A clear guard door has a corner cut out of it, through which an operator loads a machine. This part edges the upright side of that cut-out.

- The cut-out is 348 mm high, measured from the door's lower edge.
- At the bottom the part meets the door's lower edge bar in an outside corner. At the top it meets the bar over the cut-out in an inside corner. Both are at 90°.
- Those bars are 28 mm wide and 10 mm thick, with a 7 x 7 mm channel along them, 1.5 mm in from the outer edge. Steel corner keys, 6.8 mm square with 45 mm legs, are glued into the channels.
- The door's pane is 3 mm acrylic. Its edge lies 18.5 mm from the cut-out.
- Hands pass it all day, so no sharp edge or screw may face the opening.
- Two doors a machine, 24 parts a year.

The corners only run through if this piece has the same section as the bars it meets, so it is sawn from the same anodised 6063 edge bar, 28 x 10 mm. A 3.2 mm groove, 10 mm deep, takes the pane with 0.1 mm of glue on each face.

Its ends differ. The lower one is mitred at 45° as an outside corner, so the pane side is 28 mm shorter there. The upper one is mitred the other way for the inside corner, and the pane side runs 28 mm past the 348 mm of the opening's edge.

Nothing is screwed to it, so the side that hands pass is plain except for four 3 mm holes, 18, 35, 323 and 340 mm from the lower end. They open into the channel beside the corner keys' legs, two to each, and glue is put in through them. The upper key's leg lies 308 to 353 mm up, where no glue from the lower pair reaches it.

The sawn bar's two long edges toward the opening are square, and so are the rims of drilled holes; both are too sharp for hands that pass all day. So the long edges are rounded to 0.5 mm, and the holes are countersunk to 4 mm across; the glue is wiped off flush in them. The designer of the two bars that it meets is asked to round their outer long edges to 0.5 mm too, or the corners no longer run through.

The lower mitre ends in a sharp tip. It is filed to a 0.5 mm radius together with the lower bar's, once that corner is glued.

The model, in CadQuery:

```python
"""Hatch jamb, laid along x: x runs up from the door's lower edge, and y from the opening toward the pane."""

import cadquery as cq

LEAD_IN = 0.5  # chamfer of a hole's rim
PANE_T = 3
BAR_W, BAR_T, BAR_WALL, BAR_WEB, BAR_GROOVE, GLUE = 28, 10, 1.5, 8.5, 10, 0.1  # inside of the bar
BAR_ROUND = 0.5  # of the long edges that hands pass
HATCH_H = 348
KEY_PORTS = (18, 35, HATCH_H - 25, HATCH_H - 8)  # two beside each corner key's leg


def bar_section():
    """The edge bar of a guard door: x inward from the door's edge, y through it. Its screws pass between two webs."""
    hollow = BAR_W - BAR_GROOVE - 2 * BAR_WALL
    return (
        cq.Sketch()
        .push([(BAR_W / 2, 0)])
        .rect(BAR_W, BAR_T)
        .push([(BAR_WALL + hollow / 2, 0)])
        .rect(hollow, BAR_T - 2 * BAR_WALL, mode="s")
        .push([(BAR_WEB + BAR_WALL / 2, 0)])
        .rect(BAR_WALL, BAR_T)
        .push([(BAR_W - BAR_GROOVE / 2, 0)])
        .rect(BAR_GROOVE, PANE_T + 2 * GLUE, mode="s")
        .reset()
        .clean()
    )


def door_bar(length, mitres):
    """A bar along x; a mitre of 1 makes an outside corner and -1 an inside one."""
    outline = (
        cq.Workplane("XY")
        .polyline([(0, 0), (length, 0), (length - mitres[1] * BAR_W, BAR_W), (mitres[0] * BAR_W, BAR_W)])
        .close()
        .extrude(BAR_T, both=True)
    )
    return cq.Workplane("YZ").placeSketch(bar_section()).extrude(length + BAR_W, both=True).intersect(outline)


part = door_bar(HATCH_H, (1, -1)).edges("|X").edges("<Y").fillet(BAR_ROUND)

result = (
    cq.Workplane("XZ")
    .add(part.val())
    .pushPoints([(x, 0) for x in KEY_PORTS])
    .cskHole(3, 3 + 2 * LEAD_IN, 90, depth=BAR_WALL)  # for the glue of its corner keys
)
```
